- Covers the fan of a hoist motor, and turns its air forward over the motor's fins.
- Datum: the motor's axis at the outer face of its end shield; distances run outward.
- The fan is 80 mm across and turns between 22 and 35 mm out.
- The finned housing starts 10 mm behind the datum. It is 116 mm square with 22 mm corner radii, and its fins begin at 106 mm diameter.
- The shield has M4 threads 47 mm above and below the axis. Its four ears reach 69.2 mm out on the diagonals.
- A control box stands 59 mm from the axis on one side, and stays on when the cowl comes off.
- Fingers must not reach the fan.
- A slip clutch behind the cowl is reset now and then with hand tools.
- 80 a year, in a dry workshop.

Eighty hollow covers a year don't pay for a mould, so the cowl is sintered from PA12, which needs neither tooling nor draft.

It takes the housing's outline, 116 mm square, and so passes the control box with 1 mm to spare. Its 2 mm wall ends against the fins. Air leaves between shield and cowl and goes straight in between them. The ears clear the inner corners by 1.7 mm.

The back is 41 mm out, which leaves 4 mm between its inner face and the fan. Nine slots, 4 mm wide, let in air over a 76 mm circle. They open about 2100 mm² and are too narrow for a finger. A rib down the middle ties the bars together.

Two 9 mm posts reach from the back to the shield, so long M4 screws clamp on solid nylon and don't pull the back in. Removing those two screws frees the clutch.

The part in build123d (millimetres):

```python
"""Fan cowl. The end shield's outer face, the datum, is at z = -159; outward is -z, and y is up."""

from build123d import *

ON = (Align.CENTER, Align.CENTER, Align.MIN)
CASE_HALF, CASE_RIGHT, CASE_R = 58, 100, 22
CASE_Z = (-16, 66)
FLANGE_Z = (-30, CASE_Z[0])
MOTOR_Z = (-149, FLANGE_Z[0])
SHIELD_Z = (-159, MOTOR_Z[0])
COWL_SCREW_AT = [(0, 47), (0, -47)]
FAN_D = 80
COWL_Z, COWL_WALL = (-200, MOTOR_Z[0]), 2


def between(x0, x1, y0, y1, radius=0):
    """A rectangle by its edges, for the sketch that is being drawn."""
    with BuildSketch() as sketch:
        with Locations(((x0 + x1) / 2, (y0 + y1) / 2)):
            RectangleRounded(x1 - x0, y1 - y0, radius) if radius else Rectangle(x1 - x0, y1 - y0)
    return sketch.sketch


def post(points, d, low, high, mode=Mode.ADD):
    with Locations(*[(*p, low) for p in points]):
        Cylinder(d / 2, high - low, align=ON, mode=mode)


def level(z):
    return Plane.XY.offset(z)


def case_outline(inset=0, right=CASE_RIGHT):
    return between(inset - CASE_HALF, right - inset, inset - CASE_HALF, CASE_HALF - inset, CASE_R - inset)


with BuildPart() as cowl:
    for inset, edge, mode in ((0, 6, Mode.ADD), (COWL_WALL, 4, Mode.SUBTRACT)):
        body = extrude(level(COWL_Z[0] + inset) * case_outline(inset, CASE_HALF), COWL_Z[1] - COWL_Z[0] - inset, mode=Mode.PRIVATE)
        add(body.fillet(edge, body.edges().group_by(Axis.Z)[0]), mode=mode)
    post(COWL_SCREW_AT, 9, COWL_Z[0], SHIELD_Z[0])
    post(COWL_SCREW_AT, 4.6, *COWL_Z, Mode.SUBTRACT)
    with BuildSketch(level(COWL_Z[0])):  # air inlet
        with GridLocations(0, 8, 1, 9):
            Rectangle(FAN_D, 4)
        Circle(FAN_D / 2 - 2, mode=Mode.INTERSECT)
        Rectangle(4, FAN_D, mode=Mode.SUBTRACT)
    extrude(amount=COWL_WALL, mode=Mode.SUBTRACT)

result = cowl.part
```
